- The middle of a spherical propellant tank. It joins two domes, holds the tank in a satellite and takes all pipes.
- Datum: tank centre, mm; angles about the axis.
- Domes: titanium, inside radius 120, wall 2, edges square to the wall at 9° latitude, welded right through.
- Pressure: 22 bar of hydrazine.
- Four ports, M8 × 1, thread 8 long, each sealed by an O-ring in the fitting's 14 mm hexagon: at −22.5°, −35°, 145° and 170°. Inside, a 5 mm tube starts at each but the one at −35°.
- Eight M5 screws pass down through the ring at radius 135, every 45° from 0°.
- Four posts with M5 studs, 10 long, stand on top at radius 135, every 90° from 22.5°.
- Load: 11 kg at 10 g.
- Yearly need: one.

Titanium grade 2 welds to the domes. One ring a year is turned from a sawn blank; the ports' flats are then milled, and the holes drilled in a jig and tapped.

I keep the welds away from the thick metal. On each side a lip as thick as the dome, 2 mm, stands 10 mm clear of the ring's face, with a 3 mm fillet at its root. Both sides of the weld then heat alike, and it sees the wall's stress, 2.2 × 121 / (2 × 2) = 67 MPa, with some bending from the stiff ring, against a yield of 275.

The body is 284 mm across and 18 mm high. Radially that gives 23.5 mm, enough for a port's thread and the narrower hole for its tube. The height takes the posts' 12 mm threads blind. Neither they nor the screws' through holes can leak, as over 13 mm of metal parts them from the tank's inside.

An O-ring can't seal on a curve, so each port gets a flat, 0.5 mm deep and about 24 mm wide.

The model, in CadQuery:

```python
"""Girth ring. Joins the two domes and carries the ports, each with a flat for an O-ring."""

from math import cos, radians, sin
import cadquery as cq

PITCH = {2.5: 0.45, 3: 0.5, 4: 0.7, 5: 0.8, 6: 1, 8: 1.25, 12: 1.75}
CLEAR = {2.5: 2.9, 3: 3.4, 4: 4.5, 5: 5.5, 6: 6.6, 8: 9, 12: 13.5}
TANK_R, TANK_T, GIRTH_D, GIRTH_H, TANK_BOLT_R = 120, 2, 284, 18, 135
WELD_LATITUDE, LIP_FILLET = 9, 3  # degrees: each dome is butt-welded to a lip of its own thickness, 10 clear of the ring's face
TANK_PORTS = {"outlet": -22.5, "transducer": -35, "drain": 145, "gas": 170}
TANK_TUBE_D = 5
PORT_D = 8
PORT_DEPTH = 8
PORT_R = 141.5
THRUSTER_STUD_L = 10
THRUSTER_POST_TURN = 22.5


def rim(r, angle):
    """The plane that touches a cylinder of radius r at that angle; y runs up it."""
    return cq.Workplane(
        cq.Plane(
            origin=(*polar(r, angle), 0),
            xDir=(*polar(1, angle + 90), 0),
            normal=(*polar(1, angle), 0),
        )
    )


def polar(r, angle):
    return r * cos(radians(angle)), r * sin(radians(angle))


def tapped(body, plane, points, d, depth):
    """Blind tapped holes: the thread, and the core hole three pitches deeper."""
    body = body.copyWorkplane(plane).pushPoints(points).hole(d, depth)
    return body.copyWorkplane(plane).pushPoints(points).hole(d - PITCH[d], depth + 3 * PITCH[d])


def circle_of(r, count, start=0):
    return [polar(r, start + 360 * i / count) for i in range(count)]


THRUSTER_POSTS = circle_of(TANK_BOLT_R, 4, THRUSTER_POST_TURN)

half, outer, inner = GIRTH_H / 2, polar(TANK_R + TANK_T, WELD_LATITUDE), polar(TANK_R, WELD_LATITUDE)
bore = inner[0]
top = cq.Workplane("XY", origin=(0, 0, half))

part = (
    cq.Workplane("XZ")
    .moveTo(GIRTH_D / 2, half)
    .lineTo(outer[0] + LIP_FILLET, half)
    .tangentArcPoint((outer[0], half + LIP_FILLET), relative=False)
    .lineTo(*outer)
    .lineTo(*inner)
    .lineTo(inner[0], -inner[1])
    .lineTo(outer[0], -outer[1])
    .lineTo(outer[0], -half - LIP_FILLET)
    .tangentArcPoint((outer[0] + LIP_FILLET, -half), relative=False)
    .lineTo(GIRTH_D / 2, -half)
    .close()
    .revolve(360, (0, 0, 0), (0, 1, 0))
)
part = part.copyWorkplane(top).pushPoints(circle_of(TANK_BOLT_R, 8)).hole(CLEAR[5], GIRTH_H)
part = tapped(part, top, THRUSTER_POSTS, 5, THRUSTER_STUD_L + 2)

for angle in TANK_PORTS.values():
    part = (
        part.copyWorkplane(rim(PORT_R + 2, angle))
        .rect(30, GIRTH_H)
        .cutBlind(-2)
        .copyWorkplane(rim(PORT_R, angle))
        .hole(PORT_D, PORT_DEPTH + 2)
        .copyWorkplane(rim(PORT_R, angle))
        .hole(PORT_D - 1, PORT_DEPTH + 5)
        .copyWorkplane(rim(PORT_R - PORT_DEPTH - 5, angle))
        .cskHole(TANK_TUBE_D + 0.1, PORT_D - 1, 118, GIRTH_D / 2 - bore)
    )

result = part
```
